The pinion drives a carriage up and down an aluminium rail by a row of slots in the rail's wall.

- Slots: 12.566 mm pitch, 6.8 mm wide along the rail and 18 mm long across it with round ends, through a 3.2 mm wall.
- Gearbox shaft: its axis crosses the rail's direction at right angles, 47.6 mm from the slotted face. It is 14 mm in diameter and 23.5 mm long from its shoulder, with a 5 × 5 × 20 mm key and an M5 thread in its end for a screw with a 20 mm washer.
- The rail's middle is 5 mm from the shaft's shoulder.
- Force along the rail: 800 N running, 1,080 N stalled.
- Speed up to 100 mm/s; 772 mm of travel.
- Open to spray and grit, without regular greasing.
- 40 a year.

The slot pitch is π × 4, so the teeth are module 4. Twenty-four of them give a pitch radius of 48 mm, which puts the pitch line 0.4 mm inside the rail's face.

The face is 10 mm wide because the straight part of a slot is 18 − 6.8 = 11.2 mm. At stall, tooth bending is about 1,080 / (10 × 4 × 0.34) = 79 MPa.

The key asks for more. The torque is 1,080 × 0.048 = 52 N m, or 7.4 kN at the shaft's surface. On the 10 mm face alone the keyway would see about 320 MPa. A hub 28 mm in diameter and 14 mm long lets the whole key bear, at 160 MPa. It also makes the pinion 24 mm long, so the end screw clamps it and not the shaft.

Stainless 420 can be hardened against grit and resists water. The blank is turned, hobbed, broached and hardened; then the bore is ground.

The model, in CadQuery:

```python
"""Lift pinion."""

import math
import cadquery as cq

MODULE, PINION_TEETH, PINION_W, PINION_HUB, PINION_BORE = 4, 24, 10, (28, 14), 14
SLOT_PITCH = math.pi * MODULE


def polar(r, angle):
    return r * math.cos(math.radians(angle)), r * math.sin(math.radians(angle))


def keyway(width, reach, z0, z1):
    """A hub's keyway to DIN 6885, toward +x."""
    return cq.Workplane("XY", origin=(0, 0, z0)).box(reach, width, z1 - z0, centered=(False, True, False))


PINION_BACKLASH, PINION_ROOT_R = 0.1, 1.8


def make_lift_pinion():
    pitch = MODULE * PINION_TEETH / 2
    base, root, tip = pitch * math.cos(math.radians(20)), pitch - 1.25 * MODULE, pitch + MODULE
    involute = lambda r: math.tan(math.acos(base / r)) - math.acos(base / r)
    half = lambda r: math.degrees((SLOT_PITCH / 2 - PINION_BACKLASH) / 2 / pitch + involute(pitch) - involute(max(r, base)))
    radii = [base + (tip - base) * (k / 6) ** 1.5 for k in range(7)]
    step = 360 / PINION_TEETH

    teeth = cq.Workplane("XY").moveTo(*polar(root, -half(root)))
    for k in range(PINION_TEETH):
        angle = 360 * k / PINION_TEETH
        rising = [polar(r, angle - half(r)) for r in radii]
        falling = [polar(r, angle + half(r)) for r in reversed(radii)]
        teeth = (
            teeth.lineTo(*rising[0])
            .spline(rising[1:], includeCurrent=True)
            .threePointArc(polar(tip, angle), falling[0])
            .spline(falling[1:], includeCurrent=True)
            .lineTo(*polar(root, angle + half(root)))
            .threePointArc(polar(root, angle + step / 2), polar(root, angle + step - half(root)))
        )
    pinion = (
        teeth.close()
        .extrude(PINION_W)
        .edges("|Z")
        .filter(lambda e: math.hypot(e.Center().x, e.Center().y) < root + 0.1)
        .fillet(PINION_ROOT_R)
    )

    length = PINION_W + PINION_HUB[1]
    hub = (
        cq.Workplane("XY", origin=(0, 0, PINION_W))
        .circle(PINION_HUB[0] / 2)
        .extrude(PINION_HUB[1])
        .faces(">Z")
        .edges()
        .chamfer(0.5)
    )
    return (
        pinion.union(hub)
        .faces(">Z")
        .workplane(origin=(0, 0, 0))
        .hole(PINION_BORE + 0.02)
        .cut(keyway(5, PINION_BORE / 2 + 2.3, 0, length))
    )


result = make_lift_pinion()
```
